Needed: the innermost drive shaft of a robot's forearm, which turns the tool flange through gears in the wrist. 1,500 a year. Station 0 is the rear face of its bearing, and stations count toward the wrist.

- The gear that drives it has a keyed 15 mm bore from 0.5 to 33, and carries the bearing on its own hub. A washer at 0 is drawn against the bearing by an M5 screw in the shaft's end.
- A lip seal 20 × 28 × 6 runs on it at 37 to 43. The shaft is pushed through this seal from the rear.
- From there on it turns inside a 22 mm bore.
- At 767 to 779 it takes the wrist's sliding male spline, module 0.8 with 16 teeth. There is no other support, and room ends at 789.
- Peak 37 N·m; up to 2,800 rpm.

Speed over a long free span is the problem. A 20 mm steel bar held 770 mm apart whirls at about 4,100 rpm, nearly 1.5 times the 2,800 it runs at. A thinner one would narrow that margin, and the 22 mm bore leaves only 1 mm round this one. So it is bright 20 mm bar of 42CrMo4, left as drawn between its ends.

The rear end is turned to 15.02 mm for a tight gear. There 37 N·m makes about 55 MPa before the key seat's effect. The shaft begins at 1 mm, short of the washer, so the M5 screw clamps the gear and not the shaft's own end.

The front end holds the broached socket, with a 15.2 mm relief behind it for the chips. The remaining 2.4 mm wall sees 35 MPa.

The seal track is induction-hardened and ground to 19.88 mm. The lip points to the rear and meets the shaft's front end head-on. A 0.8 mm chamfer like the rear end's would be steep there, at 45°, and come down only to 18.4 mm, so it could fold the lip over. The front end is therefore a smooth 20° cone from 20 down to 18 mm, 2.7 mm long. At the socket's mouth it leaves 1.6 mm of wall outside the spline, where even the full 37 N·m would make less than 60 MPa.

The model, in FreeCAD:

```python
"""Twist shaft, along z toward the wrist; station 0 is at z = 191."""

import math
import FreeCAD as App
import Part
from FreeCAD import Vector

X, Z, ORIGIN = Vector(1, 0, 0), Vector(0, 0, 1), Vector(0, 0, 0)
LEAD_IN = 0.8
PITCH = {3: 0.5, 4: 0.7, 5: 0.8, 6: 1, 8: 1.25, 10: 1.5, 12: 1.75, 16: 2, 20: 2.5}
TAP_DRILL = {3: 2.5, 4: 3.3, 5: 4.2, 6: 5, 8: 6.8, 10: 8.5, 12: 10.2, 16: 14, 20: 17.5}
KEYS = {15: (5, 5, 3), 20: (6, 6, 3.5), 24: (8, 7, 4), 35: (10, 8, 5)}  # DIN 6885-1 by shaft: width, height, depth in the shaft
BEARINGS = {"6902": (15, 28, 7), "6905": (25, 42, 9), "6205": (25, 52, 15), "6907": (35, 55, 10), "16007": (35, 62, 9), "6910": (50, 72, 12), "6011": (55, 90, 18), "6913": (65, 90, 13), "22209": (45, 85, 23)}  # bore, outside, width
TIGHT = 0.02
TRACK = 0.12  # ground off a drawn bar or tube where a lip seal runs, once that is hardened
LIP_CONE = 20  # degrees of the lead-in where a seal's lip climbs a step
DRAW_GAP = 0.5


def polar(radius, angle, z):
    return Vector(radius * math.cos(math.radians(angle)), radius * math.sin(math.radians(angle)), z)


def spaced(count):
    return [360 * k / count for k in range(count)]


def rod(d, start, end):
    return Part.makeCylinder(d / 2, end - start, Z * start)


def outline(points):
    return Part.Face(Part.makePolygon([*points, points[0]]))


def spin(profile):
    """Revolves a profile of (radius, station) about the z axis."""
    return outline([Vector(r, 0, z) for r, z in profile]).revolve(ORIGIN, Z, 360)


def half_tooth(module, teeth, radius, play):
    """Half the angle that an involute tooth of 20 degrees covers at a radius."""
    pitch_r, involute = module * teeth / 2, lambda a: math.tan(a) - a
    base_r = pitch_r * math.cos(math.radians(20))
    return (math.pi * module / 2 - play) / (2 * pitch_r) + involute(math.radians(20)) - involute(math.acos(min(base_r / radius, 1)))


def key_in(shaft, key, start, end):
    """A round-ended parallel key in its seat on the +x side of a shaft."""
    width, height, depth = key
    x, r = shaft / 2 - depth, width / 2
    a, b = start + r, end - r
    edges = [
        Part.LineSegment(Vector(x, -r, a), Vector(x, -r, b)).toShape(),
        Part.Arc(Vector(x, -r, b), Vector(x, 0, end), Vector(x, r, b)).toShape(),
        Part.LineSegment(Vector(x, r, b), Vector(x, r, a)).toShape(),
        Part.Arc(Vector(x, r, a), Vector(x, 0, start), Vector(x, -r, a)).toShape(),
    ]
    return Part.Face(Part.Wire(edges)).extrude(X * height)


def key_seat(shaft, key, start, length):
    """A P9 seat."""
    return key_in(shaft, (key[0] - TIGHT, *key[1:]), start, start + length)


def broach(module, teeth, start, end):
    """An involute slip spline between two stations, as broached in the socket."""
    flank = [(r, math.degrees(half_tooth(module, teeth, r, 0))) for r in (module * (teeth / 2 + h) for h in (-0.6, -0.25, 0.2, 0.7, 1.2))]
    points = [polar(r, a + side * h, start) for a in spaced(teeth) for side in (-1, 1) for r, h in flank[::-side]]
    return outline(points).extrude(Z * (end - start))


PLATE_X = (165, 200)
GEAR_PLANE = {"twist": (204, 224)}
TWIST_BEARING, SHAFT_WASHER = BEARINGS["6905"], (28, 5, 4)
TWIST_BEARING_X = PLATE_X[1] - TWIST_BEARING[2]
WHEEL_X = {"twist": TWIST_BEARING_X + DRAW_GAP}

TWIST_SEAL = (20 - TRACK, 28, 6)
TRACK_L = 14

# the spline's socket
module, teeth, spline_start, spline_end = 0.8, 16, 958, 970
bore = module * (teeth - 1)
relief = module * (teeth + 3)  # for the broach's chips
relief_start = spline_start - 6

# the stepped shaft, with a cone for a seal's lip at the far end
start = WHEEL_X["twist"] + DRAW_GAP
seat_d, seat_end = 15 + TIGHT, GEAR_PLANE["twist"][1]
track_end = seat_end + TRACK_L
d, small = 20, 18
shaft = spin([
    (0, start),
    (seat_d / 2 - LEAD_IN, start),
    (seat_d / 2, start + LEAD_IN),
    (seat_d / 2, seat_end),
    (TWIST_SEAL[0] / 2, seat_end),
    (TWIST_SEAL[0] / 2, track_end),
    (d / 2, track_end),
    (d / 2, spline_end - (d - small) / 2 / math.tan(math.radians(LIP_CONE))),
    (small / 2, spline_end),
    (bore / 2 + 0.5, spline_end),
    (bore / 2, spline_end - 0.5),
    (bore / 2, relief_start),
    (0, relief_start),
])
shaft = shaft.cut(rod(relief, relief_start, spline_start))
shaft = shaft.cut(broach(module, teeth, spline_start, spline_end))
shaft = shaft.cut(key_seat(15, KEYS[15], seat_end - 22, 20))

# the blind tapped hole for the washer's screw, drilled 3 pitches past its thread
size, length, grip = 5, 16, SHAFT_WASHER[2] + 2 * DRAW_GAP
thread_end = start + length - grip + 2 * PITCH[size]
shaft = shaft.cut(rod(size, start, thread_end))
shaft = shaft.cut(rod(TAP_DRILL[size], thread_end, thread_end + 3 * PITCH[size]))

result = shaft.removeSplitter()
Part.show(result)
```
